This part closes the starboard end of a drone's centre wing, where an outer panel plugs on. Positions are from the axis of the 16 mm spar tube, which ends in the joint plane. The wing has 290 mm chord, and its 0.4 mm skin stops 4 mm short of that plane. The panel brings a 6 mm pin 125 mm aft and 1 mm below the axis; a tongue 14 wide, 9 thick and 19 mm long, 35 mm ahead and from 3.5 below to 5.5 mm above, with an M4 thread 12 mm in from the joint for a screw from below; and a 12 x 6 mm plug 60 mm aft and 0.5 mm above the axis, whose socket, 12 x 6 mm and 10 mm long, is bonded in this part. The tube takes the panel's bending; this part takes its twist, 2.5 N m. Mirrored, the same drawing makes the port rib, which also holds a compass of 18 x 20 x 6 mm, 32 mm aft and 1 mm above the axis. Use is outdoors, at -20 to 40 °C, 60 a year.

Twist sets the main load: 2.5 N m over 125 mm puts 20 N on the pin, little enough for plastic. I print the rib in PA12 powder, because pockets from two sides and an aerofoil outline come at no extra cost.

A 3.7 mm flange has the wing's full section and covers the skin's edge. Behind it a spigot reaches 8 mm into the skin for the bond. Only where something needs depth do blocks go further in, to 22 mm from the joint: at the tongue, the compass and the pin.

The tongue's pocket is 14.6 x 9.4 mm and 20 mm deep, so it guides without jamming. The pin's hole is 6.2 mm, with a lead-in. From below, a 4.5 mm hole with a 7.6 mm counterbore takes the M4 screw. The compass pocket stays empty on this side; one mirrored drawing is worth that.

The part in CadQuery (millimetres):

```python
"""Starboard end rib. The origin lies in the aircraft's middle, 5 mm below the spar's axis; x points to port, y aft and z up. The joint plane is at x = -550."""

import math
import cadquery as cq

SIDES = (1, -1)  # upper, lower
FAR = 2000  # longer than any piece
SKIN = 0.4
SKIN_LAP, LAP_BEND = 10, 2  # the lap along the centre wing's trailing edge, and its radius
BUTT = 0.3
BOND = 0.1  # glue round ribs, spars and spigots
PLY = 3
NOSE = (0.01, 0.009)  # the bend round an aerofoil's nose: its corner lies so far ahead, and its radius, as parts of the chord
BREAK = 550  # half the flat centre wing
CHORD = 290
WING_SECTION = dict(thick=0.09, camber=0.0225, upper=((0.022, 0.17), (0.06, 0.28), (0.12, 0.55), (0.22, 1), (0.35, 1.6), (0.52, 2.2), (0.78, 2.4)), lower=((0.022, 0.11), (0.06, 0.28), (0.13, 1), (0.25, 4)))
SPAR_AT = 0.3  # part of the chord ahead of the spar
SPAR_Z = 5
SPAR_D = 16
PANEL_PIN, PANEL_PIN_D = (125, 4), 6  # it sets an outer panel's incidence
CENTRE_HALF = 546  # of the centre skin
RIB_END = 174  # ribs stop short of the thin trailing edge
SPIGOT = 8  # how far an end piece reaches into the skins
LOCK, LOCK_Z, TONGUE = (538, -35), 1.5, (14, 9, 19)  # screw that keeps an outer panel; its tongue: wide, thick, long
JOINT_PLUG = (60, 5.5)  # aileron plug in the joint ribs
COMPASS, COMPASS_AT = (18, 20, 6), (32, 6)  # in the port end rib, far from packs, magnets and motor leads


def flanks(section, chord, edge, lap):
    """The upper and the lower flank from the nose; their corners lie on a NACA four-digit aerofoil."""
    lead, both_flanks = -SPAR_AT * chord, []
    for side, rolls in zip(SIDES, (section["upper"], section["lower"])):
        corners = [(cq.Vector(lead - NOSE[0] * chord, 0), NOSE[1] * chord)]
        for u, radius in rolls:
            half = 5 * section["thick"] * (0.2969 * math.sqrt(u) - 0.126 * u - 0.3516 * u ** 2 + 0.2843 * u ** 3 - 0.1036 * u ** 4)
            rise = section["camber"] * (1 - ((u - 0.4) / (0.4 if u < 0.4 else 0.6)) ** 2)
            corners.append((cq.Vector(lead + u * chord, (rise + side * half) * chord), radius * chord))
        both_flanks.append([*corners, (cq.Vector(lead + chord, side * edge / 2), 0)])
    upper, lower = both_flanks
    # the upper flank ends flat on the lower one
    bend = upper[-1][0] - (lower[-1][0] - lower[-2][0]).normalized() * lap
    return [*upper[:-1], (bend, LAP_BEND), upper[-1]], lower


def around(upper, lower):
    return [*upper[::-1], *lower[1:]]


def walled(both_flanks, ahead):
    """The section as far as so far ahead of the rear wall."""
    short = []
    for corners in both_flanks:
        k = sum(p.x < RIB_END for p, _ in corners)
        (a, _), (b, _) = corners[k - 1:k + 1]
        short.append([*corners[:k], (a + (b - a) * ((RIB_END - ahead - a.x) / (b.x - a.x)), 0)])
    return around(*short)


def rounded(corners, grow=0):
    """The points of a section, grown outward: its two ends, and between them the start, middle and end of each bend."""
    def out(along):
        return cq.Vector(along.y, -along.x).normalized()

    ways = [(b - a).normalized() for (a, _), (b, _) in zip(corners, corners[1:])]
    points = [corners[0][0] + out(ways[0]) * grow]
    for (corner, radius), come, go in zip(corners[1:], ways, ways[1:]):
        signed = math.copysign(radius, come.cross(go).z)
        centre = corner - come * (radius * math.tan(come.getAngle(go) / 2)) - out(come) * signed
        points += [centre + out(along) * (signed + grow) for along in (come, come + go, go)]
    return [*points, corners[-1][0] + out(ways[-1]) * grow]


def closed(points, x):
    """The closed outline of a section at x, ready to extrude."""
    wire = cq.Workplane("YZ", origin=(x, 0, 0)).moveTo(points[0].x, points[0].y).lineTo(points[1].x, points[1].y)
    for k in range(1, len(points) - 1, 3):
        middle, end, then = points[k + 1:k + 4]
        wire = wire.threePointArc(middle.toTuple()[:2], end.toTuple()[:2]).lineTo(then.x, then.y)
    return wire.close()


def height(points, y, side):
    """Of the upper (1) or lower (-1) flank at y."""
    return side * max(side * (a.y + (b.y - a.y) * (y - a.x) / (b.x - a.x)) for a, b in zip(points, points[1:]) if (a.x - y) * (b.x - y) < 0)


def window(points, ys, web, x):
    """A lightening hole with round ends, centred at ys, that leaves web above and below."""
    ends = []
    for y in ys:
        high, low = (height(points, y, side) for side in SIDES)
        ends.append((cq.Vector(y, (high + low) / 2), (high - low) / 2 - web))
    (a, ra), (b, rb) = ends
    along = (b - a).normalized()
    tilt = (ra - rb) / (b - a).Length
    up, down = (along * tilt + cq.Vector(-along.y, along.x) * (side * math.sqrt(1 - tilt ** 2)) for side in SIDES)
    p = [v.toTuple()[:2] for v in (a + down * ra, a - along * ra, a + up * ra, b + up * rb, b + along * rb, b + down * rb)]
    return (
        cq.Workplane("YZ", origin=(x, 0, 0))
        .moveTo(*p[0]).threePointArc(p[1], p[2])
        .lineTo(*p[3]).threePointArc(p[4], p[5])
        .close()
    )


JOINT_WINDOW = (90, 108)
JOINT_PLUG_SIZE = (12, 6)  # wide, thick

both = flanks(WING_SECTION, CHORD, 2 * SKIN + BOND, SKIN_LAP)
room = rounded(walled(both, PLY + BOND), -SKIN - BOND)  # what is bonded inside the skin
outside = rounded(around(*both))  # the centre wing's whole section

face, inside = CENTRE_HALF + BUTT, CENTRE_HALF - SPIGOT
wide, thick, long = TONGUE
deep = BREAK - long - 3

# only the blocks of the lock, the compass and the pin reach further in
blocks = cq.Workplane("YZ", origin=(inside, 0, 0)).rect(FAR, FAR).extrude(face - inside)
for y, across in ((LOCK[1], wide + 6), (COMPASS_AT[0], COMPASS[1] + 4), (PANEL_PIN[0], PANEL_PIN_D + 5)):
    blocks = blocks.moveTo(y, 0).rect(across, FAR).extrude(deep - inside)

port = (
    closed(room, deep).extrude(face - deep)
    .intersect(blocks)
    .union(closed(outside, face).extrude(BREAK - face))
    .cut(window(room, JOINT_WINDOW, 2.5, inside).extrude(BREAK - inside))
)

# spar and pin bores, tongue slot, plug pocket, compass pocket and its lead
spar_r, pin_r = SPAR_D / 2 + BOND, PANEL_PIN_D / 2 + BOND
port = (
    port.copyWorkplane(cq.Workplane("YZ", origin=(BREAK, 0, 0)))
    .moveTo(0, SPAR_Z).circle(spar_r).cutBlind(inside - BREAK)
    .moveTo(*PANEL_PIN).circle(pin_r).cutBlind(deep + 2 - BREAK)
    .moveTo(LOCK[1], LOCK_Z + (thick + 0.4) / 2).rect(wide + 0.6, thick + 0.4).cutBlind(-long - 1)
    .moveTo(*JOINT_PLUG).rect(JOINT_PLUG_SIZE[0] + 2 * BOND, JOINT_PLUG_SIZE[1] + 2 * BOND).cutBlind(inside - BREAK)
    .moveTo(*COMPASS_AT).rect(COMPASS[1] + 2 * BOND, COMPASS[2] + 2 * BOND).cutBlind(-COMPASS[0] - 2)
    .moveTo(*COMPASS_AT).rect(9, 4.5).cutBlind(deep - BREAK)
)

# lead-in chamfers of the bores
mouth = 0.5
port = port.cut(
    cq.Workplane(obj=cq.Solid.makeCone(spar_r + mouth, spar_r, mouth, cq.Vector(inside, 0, SPAR_Z), cq.Vector(1, 0, 0)))
).cut(
    cq.Workplane(obj=cq.Solid.makeCone(pin_r + mouth, pin_r, mouth, cq.Vector(BREAK, *PANEL_PIN), cq.Vector(-1, 0, 0)))
)

# lock screw and its head
for d, top in ((4.5, LOCK_Z), (7.6, LOCK_Z - 3)):
    port = port.cut(cq.Workplane("XY", origin=(*LOCK, -10)).circle(d / 2).extrude(top + 10))

result = port.mirror("YZ")
```
